Intermediate gear in the drive that rolls a toy car's front end. It turns on a fixed 2 mm steel pin. Datum: the back of its larger wheel, z = 0.
- Driven by a nylon pinion, 10 teeth, module 0.5, shifted +0.25, at 11.55 mm, from z = -0.7 to 2.6. Ratio wanted 3.6.
- Drives a nylon gear, 37 teeth, module 0.5, shifted -0.25, at 11.55 mm, from z = 5.9 to 10.5. This gear slides back 0.6 mm whenever an overload clutch slips, and must stay in mesh. Ratio wanted about 4.1.
- The clutch slips at 0.15 N m on the 37-tooth gear, 0.22 N m if dry.
- End stops: a rib 1 mm wide at z = -0.4, reaching to 2.8 mm from the axis, and a wall at z = 12.8.
- Side wall 9.65 mm from the axis; beyond z = 3.5 it closes to 3.65 mm.
- Both mates sit on one shaft, at 11.55 mm. It also carries a wheel 18.75 mm across, which ends at z = -0.7, and a collar 5 mm across from z = 2.8 to 3.6. The shaft can slide back 0.4 mm.
- About 490 rpm, greased; 200,000 a year.

The ratios give 36 teeth on the wheel and 9 on the pinion. Both mates are nylon, so this gear is acetal, moulded in one piece.

With the clutch dry, the pinion's teeth take 0.22 / 0.00925 = 24 N. Over the mate's 4.6 mm of face that is about 41 MPa at the root (form factor 0.25), which acetal bears.

The pinion runs on to z = 12.6, and its teeth are free from z = 4.8. The sliding gear comes back to 5.3 mm, so it never leaves them. Between wheel and teeth a solid barrel 6 mm across fills the gaps and stiffens the root.

The wheel is 2.3 mm wide, which leaves 1.2 mm to the step in the side wall, but only 0.5 mm to the collar on the mates' shaft, which its tooth tips overlap by 0.3 mm. Play can close that gap: this gear moves up to 0.2 mm forward and the shaft 0.4 mm back, 0.6 mm in all. The collar then pushes the gear back by 0.1 mm, as the sliding gear can at the barrel, and nothing jams; but the wheel can't grow wider. Its hub is 7 mm across, because the rib reaches only to 2.8 mm from the axis and needs an outer ring to bear on. The gate fits inside that ring. The bore is 2.12 mm over its front 7.8 mm and relieved behind, so the long core pin draws easily.

The model, in CadQuery:

```python
"""Second roll gear."""

import math
import cadquery as cq

END_PLAY = 0.2
SLIGHT = 0.7
FINE = 0.5
SHIFT = 0.25
PIN_D = 2
ROLL_TEETH = 36
LAY_PINION_TEETH = 9
SECOND_WHEEL_W = 2.3
HUB_D = 7
HUB_H = 0.2
PIN_PLAY = 0.12
LAND = 7.8


def polar(r, degrees, about=(0, 0)):
    return about[0] + r * math.cos(math.radians(degrees)), about[1] + r * math.sin(math.radians(degrees))


ROLL_FRONT_X = 67.6
SECOND_WHEEL_X = 54.8
CLUTCH_GEAR_X = 60.7
DOG_H = 0.6


def tan(degrees):
    return math.tan(math.radians(degrees))


def turned(corners):
    """Revolves an outline of (radius, z) about z."""
    return cq.Workplane("XZ").polyline(corners).close().revolve(360, (0, 0), (0, 1))


def gear_outline(module, teeth, shift=0.0, level=0.0):
    """Involute teeth of 20 degrees with round roots, the first one on +x, thinned for backlash."""
    pitch, angle = module * teeth / 2, math.radians(20)
    base, tip, root = pitch * math.cos(angle), pitch + module * (1 + shift - 0.1 * (shift > 0)), pitch - module * (1.25 - shift)

    def involute(a):
        return math.tan(a) - a

    def half(r):
        return math.degrees((math.pi / 2 + 2 * shift * math.tan(angle) - 0.09) / teeth + involute(angle) - involute(math.acos(min(base / r, 1))))

    def at(r, side, k):
        return polar(r, 360 * k / teeth + side * half(r))

    foot = max(base, root + 0.35 * module)
    middle = (foot + tip) / 2
    wire = cq.Workplane("XY", origin=(0, 0, level)).moveTo(*at(foot, -1, 0))
    for k in range(teeth):
        wire = (
            wire.threePointArc(at(middle, -1, k), at(tip, -1, k))
            .lineTo(*at(tip, 1, k))
            .threePointArc(at(middle, 1, k), at(foot, 1, k))
            .threePointArc(at(root, 0, k + 0.5), at(foot, -1, k + 1))
        )
    return wire.close()


SECOND_PINION_END = ROLL_FRONT_X - END_PLAY - SECOND_WHEEL_X

# a wheel and a pinion in one, with a hub that takes the end thrust
rim = FINE * ROLL_TEETH / 2 - 2.2
gear = (
    gear_outline(FINE, ROLL_TEETH, -SHIFT)
    .extrude(SECOND_WHEEL_W)
    .cut(turned([(HUB_D / 2, 0), (rim, 0), (rim - 0.2, 1), (HUB_D / 2 + 0.2, 1)]))
    .union(gear_outline(FINE, LAY_PINION_TEETH, SHIFT, SECOND_WHEEL_W).extrude(SECOND_PINION_END - SECOND_WHEEL_W))
    .union(cq.Workplane("XY").circle(HUB_D / 2).extrude(-HUB_H))
)

# the bore, eased up to the land
bore = PIN_D + PIN_PLAY
land_start = SECOND_PINION_END - LAND
mouth = bore / 2 + 0.1
gear = gear.cut(
    turned([(0, -HUB_H), (mouth, -HUB_H), (mouth - (land_start + HUB_H) * tan(SLIGHT), land_start), (0, land_start)])
).cut(cq.Workplane("XY", origin=(0, 0, -HUB_H)).circle(bore / 2).extrude(SECOND_PINION_END + HUB_H))

# a barrel carries the pinion, whose teeth are long enough for the clutch gear to slide off its dogs
root = CLUTCH_GEAR_X - DOG_H - 0.5 - SECOND_WHEEL_X
gear = gear.union(turned([(1.6, SECOND_WHEEL_W), (3.05, SECOND_WHEEL_W), (3, root), (1.6, root)]))

result = gear
```
